A tray feeder needs a floor that aligns its lane, 210 mm wide around x 21, with two lifts hanging under it. It rests on two 15 mm wide risers at x -104.5 (M6 at y -181, 0, 199) and x 216.5 (M6 at y -281, 0, 199), each with a 6 mm pin at y -30. The front lift has 12 mm shafts at (21 ±52, 112 ±55) and a 26 mm joint between them. The rear lift has 16 mm shafts at (21 ±61, -88), a screw with fittings 36 mm across between them, and a platform 150 x 132 around (21, -83) that comes to rest 5 mm below the floor's top. Cables rise within x 184 to 204, y -200 to -108. Walls, rails, guides, a tray shuttle's cylinder and damper, cover blocks and a sensor bar, from y -377 to 284, screw on from above or below. Lifts and trays weigh 130 N; 12 are made yearly.

The floor is the common reference for lane and lifts, so all their holes belong in one plate.

- **Stock:** 6061 tooling plate, 340 x 685 x 15, bought at thickness and flat. The front is narrowed to 312 mm.
- **Pocket:** the platform comes to rest below the surface, so a pocket 153 x 135 is milled 6 mm deep. It leaves 1.5 mm at the sides and 1 mm below, and 9 mm of floor.
- **Stiffness:** take a strip 135 wide and only 9 thick over the 321 mm between risers, before its holes. The rear lift bears the full trays and so more than half the load; even under all of it the strip sags 130 x 321³ / (48 x 69 000 x 8200) = 0.16 mm. The real plate is thicker outside the pocket.
- **Passages:** shaft holes are 1 mm over the shafts, since bushings below do the guiding. The joint has a 30 mm hole and the screw's fittings 38 mm.
- **Screws:** 15 mm lets M5 and M6 heads sink fully and still leaves at least 8.5 mm under them.
- **Cables:** the opening has R8 corners.

CAD program (build123d, mm):

```python
"""Deck."""

import math
from functools import cache
from itertools import product as combinations
from types import SimpleNamespace as Sizes
from build123d import *

METRIC = {
    2.5: Sizes(pitch=0.45, core=2.05, clear=2.9, bore=5, head=4.5, key=2),
    3: Sizes(pitch=0.5, core=2.5, clear=3.4, bore=6.5, head=5.5, key=2.5),
    4: Sizes(pitch=0.7, core=3.3, clear=4.5, bore=8, head=7, key=3),
    5: Sizes(pitch=0.8, core=4.2, clear=5.5, bore=9.5, head=8.5, key=4),
    6: Sizes(pitch=1, core=5, clear=6.6, bore=11, head=10, key=5),
    8: Sizes(pitch=1.25, core=6.8, clear=9, bore=14, head=13, key=6),
}
sheet_t = 2
dowel_grip = 0.02
base_height = 415
lane_x, lane_w = 21, 210
deck_z, deck_t = 42, 15
deck_top = deck_z + deck_t
deck_x0, deck_x1, deck_y0, deck_y1, deck_nose = -115, 225, -401, 284, (-102, 210, 219)
riser_front = 219
short_riser, long_riser = (-104.5, -201), (216.5, -301)  # x, rear end
wall_t = 10
near_x, far_x = lane_x - lane_w / 2, lane_x + lane_w / 2
low_level, high_level = 80, 190
track_x = 89
track_rib = (3, 2)
tray_recess, recess_y = (156, 137, 5), 5  # the lifts' platforms enter it
handover = 1  # a raised lift holds its tray so far below high_level
work_y, store_y, bay_y = 107, -88, -278
guide_x = 102
cover_x1 = 206
cover_block, cover_block_ys = (12, 24, 20), (200, -60)
deck_cable_way = (184, 204, -200, -108)
cable_way_r = 8
RODLESS = Sizes(w=36, h=24, cap_l=15, cap_h=23, table_l=70, table_y=14, cap_y=13, bore=16, switch=(20, 4, 5), switch_z=6.5)
low_stroke = work_y - bay_y
low_x = 160
low_y = 212
damper_x = 185
damper_t = 12
air_y, air_shafts = 112, (52, 55)
platform_t = 12
platform_l = 132
motor_platform_w = 150
raised_top = high_level + tray_recess[2] - handover
hang_x = 25
BUSH12 = Sizes(d=12, outer=21, length=57, flange=42, t=6, circle=32)  # LMF12L
BUSH16 = Sizes(d=16, outer=28, length=37, flange=48, t=6, circle=38)  # LMF16
lift_stroke = 130
lift_shaft_x = 61
lift_top = raised_top - lift_stroke  # top of the rear lift's platform when it is down
lift_z, deck_pocket = lift_top - platform_t, (1.5, 1)  # the platform sinks into the deck; its room at the sides and below
hanger_t = 12
hanger_x = 91
keeper_x = 14
bar_y = -166.5
bar_t = 8
UP = (0, 0, 1)
DOWN = (0, 0, -1)
RIGHT = (1, 0, 0)
FRONT = (0, 1, 0)
BASE = Pos(0, 0, base_height)


def place(x, y, z, x_dir=RIGHT, z_dir=UP):
    return BASE * Location(Plane((x, y, z), x_dir, z_dir))


def grid(*axes):
    """Every point with one of the given values on each axis."""
    return list(combinations(*(a if isinstance(a, (tuple, list)) else (a,) for a in axes)))


def both(half, middle=0):
    return (middle - half, middle + half)


def row(middle, pitch, count):
    return [middle + pitch * (k - (count - 1) / 2) for k in range(count)]


def polar(r, angle):
    return (r * math.cos(math.radians(angle)), r * math.sin(math.radians(angle)))


def bolt_circle(centres, d, z):
    return [(x + u, y + v, z) for x, y in centres for u, v in (polar(d / 2, a) for a in (45, 135, 225, 315))]


DECK = place(0, 0, deck_z)
COVER_BLOCKS = [place(cover_x1 - sheet_t - cover_block[0] / 2, y, deck_top) for y in cover_block_ys]
LOW_TABLE = place(low_x, low_y, deck_top, FRONT)
air_shaft_places = grid(both(air_shafts[0], lane_x), both(air_shafts[1], air_y))
lift_shaft_places = grid(both(lift_shaft_x, lane_x), store_y)


def profile(*corners, mode=Mode.ADD):
    """A closed outline in the open sketch. A third number rounds its corner, or bevels it if negative."""
    face = Face(Wire.make_polygon([c[:2] for c in corners]))
    for u, v, *r in corners:
        if r and r[0]:
            corner = face.vertices().sort_by_distance((u, v, 0))[:1]
            face = face.fillet_2d(r[0], corner) if r[0] > 0 else face.chamfer_2d(-r[0], -r[0], corner)
    add(face, mode=mode)


def span(u0, u1, v0, v1, r=0, mode=Mode.ADD):
    profile((u0, v0, r), (u1, v0, r), (u1, v1, r), (u0, v1, r), mode=mode)


def spun(*corners):
    """The solid that an outline of (radius, z) sweeps about z."""
    return Solid.revolve(Face(Wire.make_polygon([(r, 0, z) for r, z in corners])), 360, Axis.Z)


def facing(way, *points):
    return [Location(Plane(p, z_dir=way)) for p in points]


def sink(places, *corners):
    """A hole of the given (radius, depth) outline at each place, cut along its -z."""
    cutter = spun((0, 0), *((r, -depth) for r, depth in corners), *([(0, -corners[-1][1])] if corners[-1][0] else []))
    add([spot * cutter for spot in places], mode=Mode.SUBTRACT)


def drill(places, d, depth):
    sink(places, (d / 2, 0), (d / 2, depth))


def thread(places, size, depth):
    """A blind thread, with the tap drill's run-out and point under it."""
    core, floor = METRIC[size].core / 2, depth + 2 * METRIC[size].pitch
    sink(places, (size / 2, 0), (size / 2, depth), (core, depth), (core, floor), (0, floor + 0.36 * core))


def way_of(frame, way):
    return [round(v, 6) for v in (Location((0, 0, 0), frame.orientation) * Pos(way)).position]


class Fasteners:
    """A set of like fasteners that look along `way`; their copies are numbered in the order of the sets."""

    sets = []

    def __init__(self, piece, way, points, frame):
        first = sum(len(s.spots) for s in self.sets if s.piece == piece)
        self.piece, self.way = piece, way_of(frame, way)
        self.spots = [frame * spot for spot in facing(way, *points)]
        self.copies = [f"{piece}-{first + k + 1}" for k in range(len(points))]
        self.sets.append(self)

    def within(self, frame, depth=0):
        return [frame.inverse() * spot * Pos(0, 0, -depth) for spot in self.spots]


class Screws(Fasteners):
    """The points lie on the outer face. The screws pass `grip` before their thread, and their heads lie `sunk` under that face."""

    def __init__(self, size, length, way, points, grip, sunk=0, head="Cap", frame=BASE):
        super().__init__(f"{head} screw M{size}x{length}", way, points, frame)
        self.size, self.length, self.grip, self.sunk, self.head = size, length, grip, sunk, head
        self.depth = math.ceil(2 * (length + sunk - grip + 1.5 * METRIC[size].pitch)) / 2

    def clear(self, frame):
        m, spots = METRIC[self.size], self.within(frame)
        if self.head == "Flat":
            sink(spots, (1.12 * self.size, 0), (m.clear / 2, 1.12 * self.size - m.clear / 2), (m.clear / 2, self.grip))
        elif self.sunk:
            sink(spots, (m.bore / 2, 0), (m.bore / 2, self.sunk), (m.clear / 2, self.sunk), (m.clear / 2, self.grip))
        else:
            drill(spots, m.clear, self.grip)

    def tap(self, frame, through=0):
        spots = self.within(frame, self.grip)
        drill(spots, self.size, through) if through else thread(spots, self.size, self.depth)

    def threads(self, frame, through=0):
        ends = zip(self.within(frame, self.grip), self.within(frame, self.grip + (through or self.depth)))
        return [{"male": False, "d": self.size, "pitch": METRIC[self.size].pitch, "from": list(a.position), "to": list(b.position)} for a, b in ends]

    def solid(self):
        return make_screw(self.head, self.size, self.length)

    def step(self):
        return {"put": self.copies, "from": self.way, "travel": self.length + self.sunk + 2}


class Dowels(Fasteners):
    """ISO 2338 pins. The points lie on the face that they stand out of, and they are pressed `sunk` deep.
    With `wall`, they are driven from behind through a wall so thick."""

    kind = "Dowel"

    def __init__(self, d, length, way, points, sunk, frame=BASE, wall=0):
        super().__init__(f"{self.kind} {d}x{length}", way, points, frame)
        self.d, self.length, self.sunk, self.wall = d, length, sunk, wall

    def ream(self, frame, through=0, mate=False):
        """The holes of the piece that holds the pins, or of its mate."""
        behind = 0 if mate else self.wall
        spots, through = [spot * Rot(180 * bool(mate or behind), 0, 0) for spot in self.within(frame, behind)], through or behind
        r, depth = (self.d / 2, self.length - self.sunk + 0.5) if mate else ((self.d - dowel_grip) / 2, self.sunk + 0.5)
        pilot = self.d / 2 - 0.1
        end = [(r, through)] if through else [(r, depth), (pilot, depth), (pilot, depth + 1), (0, depth + 1 + 0.36 * pilot)]
        sink(spots, (r + 0.3, 0), (r, 0.3), *end)

    def solid(self):
        return make_dowel(self.d, self.length)

    def step(self):
        if self.wall:
            return {"put": self.copies, "from": [0 - v for v in self.way], "travel": self.wall + self.length - self.sunk + 2}
        return {"put": self.copies, "from": self.way, "travel": self.sunk + 2}


deck_screws = Screws(6, 20, UP, [p for x, y in (short_riser, long_riser) for p in grid(x, (y + 20, 0, riser_front - 20), deck_top)], deck_t, 6.5)
deck_dowels = Dowels(6, 20, UP, grid((short_riser[0], long_riser[0]), -30, deck_z), 10)
near_screws = Screws(5, 20, DOWN, grid(near_x - wall_t / 2, row(10, 110, 4), deck_z), deck_t, 5.5)
far_screws = Screws(5, 20, DOWN, grid(far_x + wall_t / 2, row(26, 150, 4), deck_z), deck_t, 5.5)
rib_top = low_level + track_rib[1]
track_screws = Screws(5, 20, UP, grid(both(track_x, lane_x), row(-25, 130, 4), rib_top), rib_top - deck_top, 14)
guide_screws = Screws(4, 10, UP, grid(both(guide_x + 12, lane_x), (bay_y - 80, bay_y + 30), deck_top + sheet_t), sheet_t, head="Button")
cover_block_screws = Screws(4, 20, DOWN, [(b.position.X, y, deck_z) for b in COVER_BLOCKS for y in both(7, b.position.Y)], deck_t, 4.5)


def rodless_screws(table, stroke):
    ends = both((stroke + RODLESS.table_l + RODLESS.cap_l) / 2, -stroke / 2)
    return Screws(4, 25, UP, grid(ends, both(RODLESS.cap_y), RODLESS.cap_h), RODLESS.cap_h, 5, frame=table)


low_screws = rodless_screws(LOW_TABLE, low_stroke)
damper_screws = Screws(4, 20, DOWN, grid(both(5, damper_x), deck_y1 - damper_t / 2, deck_z), deck_t, 4.5)
air_bush_screws = Screws(4, 10, DOWN, bolt_circle(air_shaft_places, BUSH12.circle, deck_z - BUSH12.t), BUSH12.t, 4)
hang_screws = Screws(5, 20, UP, grid(both(hang_x, lane_x), both(12, air_y), deck_top), deck_t, 5.5)
hanger_screws = Screws(6, 20, UP, grid(both(hanger_x + hanger_t / 2, lane_x), both(35, store_y), deck_top), deck_t, 6.5)
bar_screws = Screws(4, 20, UP, grid(lane_x - bar_t / 2, both(7, bar_y), deck_top), deck_t, 4.5)


def hexagon(across, z0, z1, mode=Mode.ADD):
    with BuildSketch(Plane.XY.offset(z0)) as s:
        RegularPolygon(across / 2, 6, major_radius=False)
    extrude(s.sketch, amount=z1 - z0, mode=mode)


def turned(*corners, mode=Mode.ADD):
    add(spun(*corners), mode=mode)


@cache
def make_screw(head, size, length):
    m, r = METRIC[size], size / 2
    crown, key = {
        "Cap": ([(r, 0), (m.head / 2, 0), (m.head / 2, 0.9 * size), (m.head / 2 - 0.1 * size, size)], m.key),
        "Button": ([(r, 0), (0.95 * size, 0), (0.95 * size, 0.1 * size), (0.75 * size, 0.38 * size), (0.45 * size, 0.55 * size)], 0.62 * size),
        "Flat": ([(r, -0.62 * size), (1.12 * size, 0)], 0.62 * size),
    }[head]
    top = crown[-1][1]
    with BuildPart() as p:
        turned((0, -length), (r - 0.35, -length), (r, 0.35 - length), *crown, (0, top))
        hexagon(key, top - 0.42 * size, top, Mode.SUBTRACT)
    return p.part


@cache
def make_dowel(d, length):
    with BuildPart() as p:
        turned((0, 0), (d / 2 - 0.4, 0), (d / 2, 0.4), (d / 2, length - 0.4), (d / 2 - 0.4, length), (0, length))
    return p.part


x0, x1, y = deck_nose
with BuildPart() as p:
    with BuildSketch():
        profile((deck_x0, deck_y0, -5), (deck_x1, deck_y0, -5), (deck_x1, y, -2), (x1, y, 4), (x1, deck_y1, -2), (x0, deck_y1, -2), (x0, y, 4), (deck_x0, y, -2))
        span(*deck_cable_way, cable_way_r, Mode.SUBTRACT)
    extrude(amount=deck_t)
    with BuildSketch(Plane.XY.offset(deck_t)):
        span(*both(motor_platform_w / 2 + deck_pocket[0], lane_x), *both(platform_l / 2 + deck_pocket[0], store_y + recess_y), 6)
    extrude(amount=lift_z - deck_pocket[1] - deck_top, mode=Mode.SUBTRACT)
    drill(facing(UP, *[(x, y, deck_t) for x, y in air_shaft_places]), BUSH12.d + 1, deck_t)
    drill(facing(UP, *[(x, y, deck_t) for x, y in lift_shaft_places]), BUSH16.d + 1, deck_t)
    drill(facing(UP, (lane_x, store_y, deck_t)), 2 * keeper_x + 10, deck_t)  # for the ball screw and the keepers' heads
    drill(facing(UP, (lane_x, air_y, deck_t)), 30, deck_t)  # the floating joint rises through it
    for screws in (deck_screws, hang_screws, hanger_screws, bar_screws, near_screws, far_screws, damper_screws, cover_block_screws):
        screws.clear(DECK)
    for screws in (track_screws, guide_screws, low_screws, air_bush_screws):
        screws.tap(DECK, deck_t)
    deck_dowels.ream(DECK, deck_t, mate=True)

result = p.part
```
